A detector's signal contact is soldered into a preamplifier board. In front of the board a metal tube screens it, but behind the board the joint lies open, and stray fields there would disturb currents of nanoamperes. Design the cover that closes the screen over this joint.

Take the contact's axis and the board's rear face as datum. The contact's tail is 1 mm thick and stands 1.4 mm out of the board. Two lugs of the screen come through on opposite sides, also 1.4 mm proud, with their outer faces on an 8 mm circle. The cover must connect to them electrically. Eight other solder joints stand on a 23 mm circle, with 1 mm tails; one of them carries about 1 kV.

There is no load beyond the cover's own weight. The air is about 55 °C. We need 1,000 a year, fitted by hand after the board is in place.

The cover has to conduct, take solder and fit over a round group of joints, so it is a small cap turned from C360 brass and tinned. It is soldered to the board at its rim.

The 8.2 mm bore passes the screen's lugs with 0.1 mm to spare all round, close enough for solder to join them. Inside it is 3.2 mm deep. The signal tail stands 1.4 mm high, so 1.8 mm of air remains between it and the roof.

Wall and roof are both 0.8 mm. That keeps the outside to 9.8 mm, and the gap to the tails on the 23 mm circle is 11.5 − 0.5 − 4.9 = 6.1 mm, which matters beside the one at 1 kV. It also keeps the cap light: 133 mm³ × 8.5 g/cm³ = 1.1 g, so an iron heats it quickly without long heating of the signal joint.

The part in OpenSCAD (millimetres):

```openscad
// Signal hood. Closes the screen over the signal contact's solder joint.

$fn = 96;

hood_d = 9.8;
hood_bore = 8.2;
hood_h = 4;
hood_roof = 0.8;
eps = 0.01;

difference() {
    cylinder(d = hood_d, h = hood_h);
    translate([0, 0, -eps])
        cylinder(d = hood_bore, h = hood_h - hood_roof + eps);
}
```
